Rollers inside a rubber track carry a 378 kg mower. Design the fixed axle of one roller.

- It spans 158 mm between an 8 mm frame plate and a 5 mm side beam. Both have 11 mm holes.
- The roller is 108 mm wide and sits midway. A sealed ball bearing is set flush in each end: 20 mm bore, 14 mm wide, inner ring 28.6 mm outside.
- A loose 25 mm spacer fills the gap from each bearing to the plate or beam.
- On a 58-degree side slope one roller may carry the whole machine: 2.0 kN down, and 3.1 kN sideways at its rim, 65 mm from the axis.
- M10 × 25 screws hold both ends. The beam comes off for track changes.
- Mud and water all year; 900 axles a year.

The sideways push tilts the roller, so one bearing bears 2.0 / 2 + 3.1 × 65 / 94 = 3.1 kN and the other 1.1 kN the opposite way. That bends the axle by about 73,000 Nmm, or 73,000 / 785 = 93 MPa where it is 20 mm thick. C45 carries this easily, so the bearing bore sets the diameter.

The axle is turned to 158 mm overall. Its middle is 25 mm thick and 80 mm long, and both shoulders stop the inner rings without touching the seals. From shoulder to end there are 39 mm: a 14 mm bearing and its 25 mm spacer.

The seats are 20.01 mm, a light press fit. Each end has an M10 thread 24 mm deep; the screws use 17 mm of it at the plate and 20 mm at the beam. Zinc plating keeps rust off, so the beam's screws still come out.

CAD program (build123d, mm):

```python
"""Roller axle."""

import math
from build123d import *

PITCH = {3: 0.5, 4: 0.7, 5: 0.8, 6: 1, 8: 1.25, 10: 1.5, 12: 1.75, 16: 2}
B6204 = (20, 28.6, 47, 14)
LEAD_IN = 0.5
SEAT_OVER = 0.01
ROLLER_W = 108
FRAME_Y = 218
FRAME_T = 8
BEAM_Y = 384
FRAME_FACE = FRAME_Y + FRAME_T
FRAME_SPAN = BEAM_Y - FRAME_FACE


def outline(corners):
    """A face bounded by the corners, each rounded by its third number."""
    ends = []
    for before, here, after in zip(corners[-1:] + corners[:-1], corners, corners[1:] + corners[:1]):
        p = Vector(here[:2])
        if len(here) == 2:
            ends.append([p])
            continue
        u, v = (Vector(before[:2]) - p).normalized(), (Vector(after[:2]) - p).normalized()
        half, r = math.acos(u.dot(v)) / 2, here[2]
        ends.append([p + u * (r / math.tan(half)), p + (u + v).normalized() * (r / math.sin(half) - r), p + v * (r / math.tan(half))])
    edges = [Edge.make_three_point_arc(*e) for e in ends if len(e) == 3]
    edges += [Edge.make_line(a[-1], b[0]) for a, b in zip(ends, ends[1:] + ends[:1]) if (a[-1] - b[0]).length > 1e-6]
    face = Face(Wire(edges))
    return face if face.normal_at().Z > 0 else -face


def spun(points, mode=Mode.ADD):
    """Revolves the (radius, z) corners about z."""
    add(Solid.revolve(Plane.XZ * outline(points), 360, Axis.Z), mode=mode)


def shaft(steps, start=0, lead=LEAD_IN):
    """Turned steps (diameter, z of its end), with a lead-in on every outer corner."""
    points, sizes = [(0, start)], [0, *(d for d, _ in steps), 0]
    for k, (d, end) in enumerate(steps):
        points += [(d / 2 - lead, start), (d / 2, start + lead)] if d - sizes[k] > 4 * lead else [(d / 2, start)]
        points += [(d / 2, end - lead), (d / 2 - lead, end)] if d - sizes[k + 2] > 4 * lead else [(d / 2, end)]
        start = end
    spun([*points, (0, start)])


def tapped(d, mouth, floor):
    """A blind thread along z; the core hole runs three pitches on and ends in the drill's point."""
    way, core = math.copysign(1, floor - mouth), (d - PITCH[d]) / 2
    end = floor + way * 3 * PITCH[d]
    spun([(0, mouth), (d / 2, mouth), (d / 2, floor), (core, floor), (core, end), (0, end + way * core * math.tan(math.radians(31)))], Mode.SUBTRACT)


ROLLER_SPACER_L = (FRAME_SPAN - ROLLER_W) / 2

shoulder = ROLLER_SPACER_L + B6204[3]
with BuildPart() as part:
    shaft([(B6204[0] + SEAT_OVER, shoulder), (25, FRAME_SPAN - shoulder), (B6204[0] + SEAT_OVER, FRAME_SPAN)])
    tapped(10, 0, 24)
    tapped(10, FRAME_SPAN, FRAME_SPAN - 24)

result = part.part
```
